An upright steel plate holds one end of a turning work frame, and the frame's weight, which acts beside the plate, bends it. Two stiffeners behind each upright must stop it from leaning. There are two such stands in a machine, so 1,600 pieces are needed a year.

Measured from the upright's back face, its middle line and the top of the foot plate that it stands on:

- Upright: 25 thick, 204 wide, at least 238 high, with a 140 mm square opening centred at height 158 in one of the two stands.
- Foot plate: ends 91 behind the upright.
- A motor or bearing housing takes up the middle, out to 72 on each side. Washers on the foot plate start at 108.
- A weld runs along the corner between upright and foot plate.
- Load: 2.9 kN downward, at most 115 in front of the back face.
- Dry, under a hood; welded and painted with the stand.

Beside the opening the upright is only two legs, each 32 wide and 25 thick. They would carry the load, but would lean. A 12 mm rib behind each leg, still 57 deep at the opening's lower edge, makes that section about 20 times as stiff.

The rib is a triangle, 88 along the foot plate and 190 up the upright, because a bend low down moves the turning axis furthest. At 88 it stays on the foot plate, and at 12 thick it fits between housing and washers. Both tips are cut blunt at 14, so that the weld can run round them without burning a point away. The inner corner is cut off by 12 x 12 and straddles the weld already there.

It is laser-cut from mild steel plate, like the parts it is welded to, and needs no further work. One shape serves both stands.

The part in build123d (millimetres):

```python
"""Stand rib, drawn lying flat: x runs back from the upright, y runs up from the foot plate, and z = 0 is one side of the rib, not the upright's middle line."""

import math
from build123d import *

STAND_RIB = 12
RIB_REACH = 88
Z = Vector(0, 0, 1)


def rounded(corners):
    """Corners (u, v) or (u, v, radius), anticlockwise, as the circles that the outline wraps."""
    points, circles = [Vector(c[0], c[1]) for c in corners], []
    for k, corner in enumerate(corners):
        a, b = (points[k] - points[k - 1]).normalized(), (points[(k + 1) % len(points)] - points[k]).normalized()
        r = math.copysign(corner[2] if len(corner) > 2 else 0, a.cross(b).Z)
        centre = points[k] + Z.cross(a + b) * (r / (1 + a.dot(b)))
        circles.append((centre.X, centre.Y, r))
    return circles


def outline(plane, circles, inset=0):
    """The face whose edge wraps circles (u, v, radius) anticlockwise; a negative radius is a hollow."""
    circles = [(Vector(u, v), r - inset) for u, v, r in circles]
    if len(circles) == 1:
        return Face(Wire.make_circle(circles[0][1], plane.shift_origin(plane.from_local_coords(circles[0][0]))))
    sides = []
    for (a, ra), (b, rb) in zip(circles, circles[1:] + circles[:1]):
        along, lean = (b - a).normalized(), (ra - rb) / (b - a).length
        sides.append(along * lean + along.cross(Z) * math.sqrt(1 - lean ** 2))
    edges, place = [], plane.from_local_coords
    for k, (centre, r) in enumerate(circles):
        before, after, (following, r_next) = sides[k - 1], sides[k], circles[(k + 1) % len(circles)]
        if r:
            sweep = math.degrees(math.atan2(before.cross(after).Z, before.dot(after))) % math.copysign(360, r)
            edges.append(Edge.make_three_point_arc(*(place(centre + before.rotate(Axis.Z, sweep * f) * r) for f in (0, 0.5, 1))))
        edges.append(Edge.make_line(place(centre + after * r), place(following + after * r_next)))
    return Face(Wire(edges))


def plate(circles, thickness, holes=(), slots=(), plane=Plane.XY):
    """A blank on a plane: its outline, round holes (u, v, d) and slots (u, v, length, width, angle)."""
    with BuildSketch() as blank:
        add(outline(Plane.XY, circles))
        for u, v, d in holes:
            with Locations((u, v)):
                Circle(d / 2, mode=Mode.SUBTRACT)
        for u, v, length, width, angle in slots:
            with Locations((u, v)):
                SlotOverall(length, width, rotation=angle, mode=Mode.SUBTRACT)
    extrude(plane.from_local_coords(blank.face()), amount=thickness, dir=plane.z_dir)


with BuildPart() as rib:
    plate(rounded([(12, 0), (RIB_REACH, 0), (RIB_REACH, 14), (14, 190), (0, 190), (0, 12)]), STAND_RIB)

result = rib.part
```
